The stem turns a valve's ball from a hand lever and keeps 400 bar of oil in. Heights are above the ball's centre.

- Ball: slot 4 mm wide, floor at 7.5, flat top at 9.75; takes 7.4 Nm and needs 0.4 mm of play.
- Seats: one on either side of the ball, each in a steel cup 20.5 mm across. The cups lie in the side bore, level with the ball's centre, and end 8 mm from the stem's axis.
- Body: 12 mm bore from 14.2 to 20. Below it, a shoulder at 12.5 in an 18.3 mm pocket, with a 0.5 mm plastic thrust washer under it. Oil pushes the stem up with 4.5 kN.
- Seal: O-ring 9.5 x 1.5 with a 1 mm back-up ring above.
- Stop plate: 9.1 mm square hole, from 20.25 to 22.25, kept on by a 1 mm wire snap ring for a 12 mm shaft.
- Lever: 9 mm square socket from 23.45 up, passing 15 Nm, held by an M4 screw whose tip reaches 23.65.

The stem enters upright through a 22.5 mm side bore, then is pushed up. 20,000 a year, outdoors.

Since it goes in from inside, the stem can carry an 18 mm collar that the 12 mm bore will never let through. The collar stands from 10 to 12 mm, under the thrust washer, with its lower edge chamfered 1.5 mm.

Entering upright limits the height: with that collar, a top at 28.3 mm just passes the side bore. So only about 4.5 mm of square drives the lever, at about 157 MPa, and the plate's 2 mm sees 355 MPa. I use toughened 42CrMo4, turned, with square and tang milled, then zinc plated.

The journal is 11.92 mm, which leaves a running fit after plating. A groove 9.6 mm in diameter and 3.15 mm wide squeezes the O-ring by 20% and holds the back-up ring. The square is 8.9 mm with its corners trimmed by the journal, and the snap ring's groove cuts only those corners. The tang is 3.6 mm thick and ends 0.25 mm above the slot's floor. The M4 thread is 7 mm deep.

The part in CadQuery (millimetres):

```python
"""Stem."""

from math import radians, tan
import cadquery as cq

BODY_TOP = 20
EDGE = 0.3
DRILL_POINT = 140  # carbide drills
STEM_BORE = 12
POCKET_TOP = 12.5
SLOT_W, SLOT_FLOOR, BALL_TOP = 4, 7.5, 9.75  # the slot lies outside the seats' track; the crown is flat
JOURNAL_D = STEM_BORE - 0.08  # leaves 0.05 when both are plated
END_PLAY = 0.25  # under the tang and under the stop plate
TANG_W, TANG_Z = SLOT_W - 0.4, SLOT_FLOOR + END_PLAY  # the play lets the ball float
COLLAR_D, COLLAR_Z, COLLAR_CHAMFER = 18, BALL_TOP + END_PLAY, 1.5  # the chamfer clears the cups
THRUST_T = 0.5
COLLAR_TOP = POCKET_TOP - THRUST_T
GROOVE_D, GROOVE_Z, GROOVE_W = 9.6, 15.5, 3.15
SOCKET = 9
SQUARE, SQUARE_Z = SOCKET - 0.1, BODY_TOP + END_PLAY
STEM_TOP = 28.3
STEM_TAP_L, STEM_DRILL_L = 7, 9
SNAP_D = 12
SNAP_WIRE = 1
SNAP_GROOVE_R = 0.6
PLATE_T = 2
PLATE_TOP = SQUARE_Z + PLATE_T
SNAP_Z = PLATE_TOP + SNAP_WIRE / 2
SCREW_D = 4
SCREW_PITCH = 0.7


def drilled(d, depth):
    """Half section of a drilled hole's end, as (radius, height) below a face."""
    return [(d / 2, -depth), (0, -depth - d / 2 / tan(radians(DRILL_POINT / 2)))]


def turned(*points):
    """A solid of revolution about Z from its half section, as (radius, height)."""
    return cq.Workplane("XZ").polyline(points).close().revolve(360, (0, 0, 0), (0, 1, 0))


r, collar_r, core_d = JOURNAL_D / 2, COLLAR_D / 2, SCREW_D - SCREW_PITCH
blank = turned((0, TANG_Z), (r, TANG_Z), (r, COLLAR_Z), (collar_r - COLLAR_CHAMFER, COLLAR_Z),
               (collar_r, COLLAR_Z + COLLAR_CHAMFER), (collar_r, COLLAR_TOP), (r, COLLAR_TOP),
               (r, STEM_TOP - EDGE), (r - EDGE, STEM_TOP), (0, STEM_TOP))
tapped = turned((0, 0), (SCREW_D / 2, 0), (SCREW_D / 2, -STEM_TAP_L), (core_d / 2, -STEM_TAP_L), *drilled(core_d, STEM_DRILL_L))
grooves = (
    cq.Workplane("XZ")
    .moveTo(GROOVE_D / 2, GROOVE_Z).rect(r, GROOVE_W, centered=False)
    .moveTo((SNAP_D - SNAP_WIRE) / 2 + SNAP_GROOVE_R, SNAP_Z).circle(SNAP_GROOVE_R)
    .revolve(360, (0, 0, 0), (0, 1, 0))
)
around_square = (
    cq.Workplane("XY", origin=(0, 0, SQUARE_Z))
    .circle(collar_r).rect(SQUARE, SQUARE)
    .extrude(STEM_TOP - SQUARE_Z)
)
around_tang = (
    cq.Workplane("XY", origin=(0, 0, TANG_Z))
    .circle(COLLAR_D).rect(COLLAR_D, TANG_W)
    .extrude(COLLAR_Z - TANG_Z)
)
stem = (
    blank
    .cut(grooves)
    .cut(around_square)
    .cut(around_tang)
    .cut(tapped.translate((0, 0, STEM_TOP)))
)

result = stem
```
